Design the first link of a prosthetic little finger, 30 a year, which turns 0 to 90° in the palm and carries a fingertip that bends from 10 to 100°. From the palm's 2.85 mm pin as datum, the palm offers a slot 9.8 mm wide and 6.4 mm in radius, between cheeks of 6.2 mm radius, and a stop face 6.2 mm ahead; its underside runs level from the cheeks' foot to 3.8 mm behind the pin, then slopes down and back at 45°; the fingertip's pin, also 2.85 mm, lies at 35.5 mm in a slot 10.8 mm wide and 8.4 mm in radius, between cheeks of 6.2 mm radius. A 1 mm tendon passes on the palm side and a 2 mm elastic on the back, 5.2 mm above the first pin and 3.6 mm above the second, while 22 N may press on the fingertip's pad 18.5 mm beyond the second pin. The ring finger's side is 11.6 mm from this finger's centre line.

The link is a body with a tongue at each end. It is printed in PLA on its flat palm side, so the layers run along the finger, and both pin holes are drilled to 3 mm.

The tongues are 9 and 10 mm wide, which leaves 0.4 mm at each side. With the finger open, 22 N × 54 mm = 1.2 N m presses the link's back against the palm's stop face. At the other end the back runs 2 mm past the pin as a curved nose, which is the fingertip's opening stop. The sloping underside sets how far the tip can close.

The tendon's duct is 2 mm wide over a 3 mm floor. It opens over lips of 1.5 mm radius, so a loaded cord does not bend over a sharp edge. The elastic has its own 2.8 mm duct. At 17.6 mm the link clears the ring finger by 2.8 mm.

CAD program (CadQuery, mm):

```python
"""Little root."""

import math
import cadquery as cq

PLAY = 0.4  # between printed faces that pass each other
STOP_GAP = 0.1  # at an opening stop
BIG = 100  # a cutter that runs right through
PIN_HOLE = 3
TENDON_DUCT = 2
LIP_R, LIP_MOUTH, TENDON_FLOOR = 1.5, 2.2, 3  # a tendon leaves each duct over a rounded lip, on a floor this thick
ELASTIC_DUCT = 2.8
CORD_GROOVE = 3
ELASTIC_LIFT = 0.3  # of its duct in a root
HEEL_RUN = 14
ROOT_HEEL = 2.6
NOSE, NOSE_R = 2, 11  # a root's back runs this far past the mid joint, curved in plan
FINGER_PAD = -7.5  # the flat on the palm side of a link

# the knuckle, then the mid joint
first_cheek, first_barrel, first_hub, first_tongue, first_elastic = 6.2, 6, 4.2, 9, 5.2
second_cheek, second_barrel, second_hub, second_tongue, second_elastic = 6.2, 8, 2.6, 10, 3.6
crown, travel = 1.2, 90
lip_ahead, lip_mid = 10, 8
root, width, mid_width, back, mid_back, droop = 35.5, 17.6, 17, 9, 9.4, 10


def polar(r, angle):
    return r * math.cos(math.radians(angle)), r * math.sin(math.radians(angle))


def eased(rows, count):
    """Rows at even steps, on curves that pass through the given ones and never overshoot them."""
    steps = [math.hypot(b[0] - a[0], max(abs(v - u) for u, v in zip(a[1:5], b[1:5]))) for a, b in zip(rows, rows[1:])]
    rates = [[(v - u) / h for u, v in zip(a, b)] for a, b, h in zip(rows, rows[1:], steps)]
    slopes = [rates[0], *([2 * p * q / (p + q) if p * q > 0 else 0 for p, q in zip(a, b)] for a, b in zip(rates, rates[1:])), rates[-1]]
    out = []
    for i in range(count):
        s, k = i * sum(steps) / (count - 1), 0
        while k < len(steps) - 1 and s > steps[k]:
            s, k = s - steps[k], k + 1
        t, h = s / steps[k], steps[k]
        out.append([(1 + 2 * t) * (1 - t) ** 2 * a + t * (1 - t) ** 2 * h * p + t * t * (3 - 2 * t) * b + t * t * (t - 1) * h * q
                    for a, b, p, q in zip(rows[k], rows[k + 1], slopes[k], slopes[k + 1])])
    return out


def section(count, x, y0, y1, z0, z1, n):
    """A superellipse across X, through so many points."""
    points = []
    for k in range(count):
        c, s = polar(1, 360 * k / count)
        r = (abs(c) ** n + abs(s) ** n) ** (-1 / n)
        points.append(cq.Vector(x, (y0 + y1) / 2 + r * c * (y1 - y0) / 2, (z0 + z1) / 2 + r * s * (z1 - z0) / 2))
    half, step = count // 2, math.pi * (z1 - z0) / count
    sides = [(points[:half + 1], cq.Vector(0, 0, step)), (points[half:] + points[:1], cq.Vector(0, 0, -step))]
    return cq.Wire.assembleEdges([
        cq.Edge.makeSpline(side, tangents=[up, up * -1], parameters=list(range(half + 1)), scale=False)
        for side, up in sides
    ])


def skin(rows, stations=16, points=20):
    """A sculpted solid."""
    return cq.Solid.makeLoft([section(points, *row) for row in eased(rows, stations)])


def duct(a, b, d):
    """A round passage from a to b."""
    a, b = cq.Vector(*a), cq.Vector(*b)
    return cq.Solid.makeCylinder(d / 2, (b - a).Length, a, b - a)


def tendon_groove(lip, height, depth=HEEL_RUN):
    """The groove from a pin to a duct's mouth, with the rounded lip that the tendon runs over."""
    roof, floor, end = height + LIP_MOUTH / 2, height - LIP_MOUTH / 2, lip + math.copysign(LIP_R + 0.5, lip)
    return (
        cq.Workplane("XZ")
        .polyline([(0, roof), (0, -depth), (lip, -depth), (lip, floor), (end, floor), (end, roof)])
        .close()
        .extrude(CORD_GROOVE / 2, both=True)
        .edges(cq.selectors.NearestToPointSelector((lip, 0, floor)))
        .fillet(LIP_R)
    )


def barrel(r, half):
    """A crowned tongue about Y."""
    return (
        cq.Workplane("XY")
        .moveTo(crown - r, -half)
        .threePointArc((-r, 0), (crown - r, half))
        .lineTo(0, half)
        .lineTo(0, -half)
        .close()
        .revolve(360, (0, 0, 0), (0, 1, 0))
    )


def root_rows():
    low = FINGER_PAD - 0.8
    half, mid_half = width / 2, mid_width / 2
    # a finger's link rounds off toward both seams
    return [(-3, -half + 3, half - 3, low, back - 1.6, 2.5), (6, -half + 2, half - 2, low, back - 0.7, 2.5),
            (11, -half, half, low, back, 2.5), (root - 9, -mid_half - 0.2, mid_half + 0.2, low, mid_back + 0.2, 2.5),
            (root - 2, -mid_half, mid_half, low, mid_back, 2.6), (root + 7, -mid_half + 2, mid_half - 2, low, mid_back - 1.6, 2.6)]


flat, low = FINGER_PAD, FINGER_PAD + TENDON_FLOOR + TENDON_DUCT / 2
face, heel = first_cheek + PLAY, first_cheek - ROOT_HEEL
stop = first_cheek + STOP_GAP
wedge = -90 - (travel + droop) / 2

# side view between the hinges
body = (
    cq.Workplane("XZ")
    .polyline([(stop, 14), (stop, 3), (face, 1), (face, -heel), (face - heel - flat, flat),
               (root + flat / math.tan(math.radians(wedge)), flat), (root, 0), (root + 6, 0), (root + 6, 16)])
    .close()
    .extrude(width, both=True)
)

# the nose, which the tip's lip meets
nose_plane = cq.Workplane("XY", origin=(root + NOSE - NOSE_R, 0, -1))
body = body.cut(
    nose_plane.box(BIG, BIG, 20, centered=(False, True, False), combine=False)
    .cut(nose_plane.circle(NOSE_R).extrude(20, combine=False))
)

# room for the tip's cheeks
room = cq.Workplane("XZ", origin=(root, -second_tongue / 2, 0)).circle(second_cheek + PLAY).extrude(width)
body = body.cut(room).cut(room.mirror("XZ"))

body = body.intersect(cq.Workplane(obj=skin(root_rows(), 18)))

# tongue at the first hinge
body = body.union(
    cq.Workplane("XZ").circle(first_barrel).extrude(first_tongue / 2, both=True)
    .union(cq.Workplane("XY").box(face + 3, first_tongue, 2 * first_barrel, centered=(False, True, True)))
)

# tongue at the second
below = cq.Workplane("XY", origin=(0, 0, flat - 10)).box(BIG, BIG, 10, centered=(True, True, False))
body = body.union(barrel(second_barrel, second_tongue / 2).cut(below).translate((root, 0, 0)))

# cord grooves round both tongues
first_groove = (
    cq.Workplane("XY", origin=(face - 0.5 - 16, 0, 0))
    .box(16, CORD_GROOVE, 2 * first_barrel + 0.2, centered=(False, True, True))
    .union(tendon_groove(lip_ahead, low))
    .cut(cq.Workplane("XZ").circle(first_hub).extrude(CORD_GROOVE, both=True))
)
roof, rear = min(second_elastic + 1.1, second_barrel + 0.2), -second_hub - TENDON_DUCT
second_groove = (
    cq.Workplane("XZ")
    .polyline([(rear, -9), (9, -9), (9, roof), (1, roof), (1, 0), (rear, 0)])
    .close()
    .extrude(CORD_GROOVE / 2, both=True)
    .union(tendon_groove(-lip_mid, low))
    .cut(cq.Workplane("XZ").circle(second_hub).extrude(CORD_GROOVE, both=True))
    .translate((root, 0, 0))
)
body = body.cut(first_groove).cut(second_groove)

body = body.cut(cq.Workplane(obj=duct((1, 0, first_elastic + ELASTIC_LIFT), (root + 4, 0, second_elastic + ELASTIC_LIFT), ELASTIC_DUCT)))
body = body.cut(cq.Workplane(obj=duct((lip_ahead, 0, low), (root - lip_mid, 0, low), TENDON_DUCT)))
body = body.cut(cq.Workplane("XZ").pushPoints([(0, 0), (root, 0)]).circle(PIN_HOLE / 2).extrude(width / 2, both=True))

result = body
```
